A belt drive that pushes a robot's sliding beam needs a part that holds its reducer and two idlers in line. With x along the beam and y measured out from its side, the reducer's axis is at (0, 82), with a 50 mm pilot and four M5 screws at ±24.7 mm; the idlers turn on 15 mm pins at (±57, 44.2), held by M8 screws. Two legs 16 mm wide, at x = −40 and 52 and from y = 81 to 131.5, carry that part with M6 screws, a position switch sits on it near (−64, 30), parts that pass it on the moving beam stand out up to 5 mm, and a cover closes the space at y = 131.5. The belt pulls up to 1.14 kN in a dusty hall, and the yearly need is 200.

Pulley and idlers run true only if their seats share one piece, so the pilot bore and both pin recesses are milled in the same plate. It is 6061 aluminium, because it rides on a moving carriage.

The outline is a plain rectangle, 148 mm long and from y = 18 to 130.5. That stays 13 mm clear of the parts on the beam and 1 mm inside the cover.

Thickness follows from the screws. Each pin sits in a recess 4 mm deep, which centres it, and 16 mm of plate then leaves 12 mm of M8 thread, of which the screw fills 10 mm, one and a quarter diameters. The reducer's M5 heads are sunk 7 mm from the idlers' side with 9 mm left under them, so they don't foul the idlers. Four clearance holes over the legs and two M3 threads for the switch complete it.

The part in FreeCAD (millimetres):

```python
"""Crosswise mount."""

import FreeCAD as App
import Part
from FreeCAD import Vector

BELT_BACK = 2.2
PULLEY_D = 49.6
JAW_T = 12
IDLER_D = 60
BELT_TOP = JAW_T + BELT_BACK
IDLER_AT = (PULLEY_D / 2 + BELT_BACK + IDLER_D / 2, BELT_TOP + IDLER_D / 2)
BEARING_6002 = (15, 32, 9)
MOUNT_FACE = -21
MOUNT_T = 16
PIN_RECESS = 4
MOUNT_BACK = MOUNT_FACE - MOUNT_T
GEAR_60 = dict(pilot=50, holes=24.7, screw=5, height=82)
LEG_X = (-40, 52)
LEG_Y = (81, 131.5)
CLEAR = {5: 5.5, 6: 6.6}
CBORE = {5: 9.5}
LEAD = 0.5  # lead-in chamfer of seats and pins
SLIP = 0.02
UP = Vector(0, 0, 1)
DOWN = Vector(0, 0, -1)


def pm(v, about=0):
    return about - v, about + v


def seats(xs, ys, z):
    """Places at every combination of the given x and y."""
    return [Vector(x, y, z) for x in xs for y in ys]


def panel(x, y, z, r):
    """A plate with rounded upright edges."""
    box = Part.makeBox(x[1] - x[0], y[1] - y[0], z[1] - z[0], Vector(x[0], y[0], z[0]))
    return box.makeFillet(r, [e for e in box.Edges if e.BoundBox.ZLength > 1])


def holes(shape, places, d, depth, way=DOWN):
    for p in places:
        shape = shape.cut(Part.makeCylinder(d / 2, depth, p, way))
    return shape


def counterbores(shape, places, m, grip, above=40):
    shape = holes(shape, places, CLEAR[m], grip)
    return holes(shape, places, CBORE[m], above, UP)


def seat_bores(shape, places, d, depth, way=DOWN):
    for p in places:
        shape = shape.cut(Part.makeCone(d / 2 + LEAD, d / 2, LEAD, p, way))
    return holes(shape, places, d, depth, way)


IDLERS = seats(pm(IDLER_AT[0]), [IDLER_AT[1]], MOUNT_FACE)
SWITCH_SEATS = seats(pm(5.5, -64), [21.5 + 8], MOUNT_FACE)
LEG_SEATS = seats(LEG_X, pm(13, sum(LEG_Y) / 2 - 5), MOUNT_FACE)


def reducer_seats(g):
    return seats(pm(g["holes"]), pm(g["holes"], g["height"]), MOUNT_FACE - 7)


def pin_seats(shape, places, depth=MOUNT_T):
    """A recess that centres an idler's pin, and the thread for its screw."""
    shape = seat_bores(shape, places, BEARING_6002[0] + SLIP, PIN_RECESS)
    return holes(shape, places, 8, depth)


def reducer_seat(shape, g):
    """The pilot bore and the four screws of a planetary reducer."""
    shape = seat_bores(shape, [Vector(0, g["height"], MOUNT_BACK)], g["pilot"] + 0.03, MOUNT_T, UP)
    return counterbores(shape, reducer_seats(g), g["screw"], MOUNT_T - 7)


def make_crosswise_mount():
    p = panel(pm(74), (18, LEG_Y[1] - 1), (MOUNT_BACK, MOUNT_FACE), 5)
    p = reducer_seat(p, GEAR_60)
    p = pin_seats(p, IDLERS)
    p = holes(p, LEG_SEATS, CLEAR[6], MOUNT_T)
    p = holes(p, SWITCH_SEATS, 3, MOUNT_T)
    return p.removeSplitter()


result = make_crosswise_mount()
Part.show(result)
```
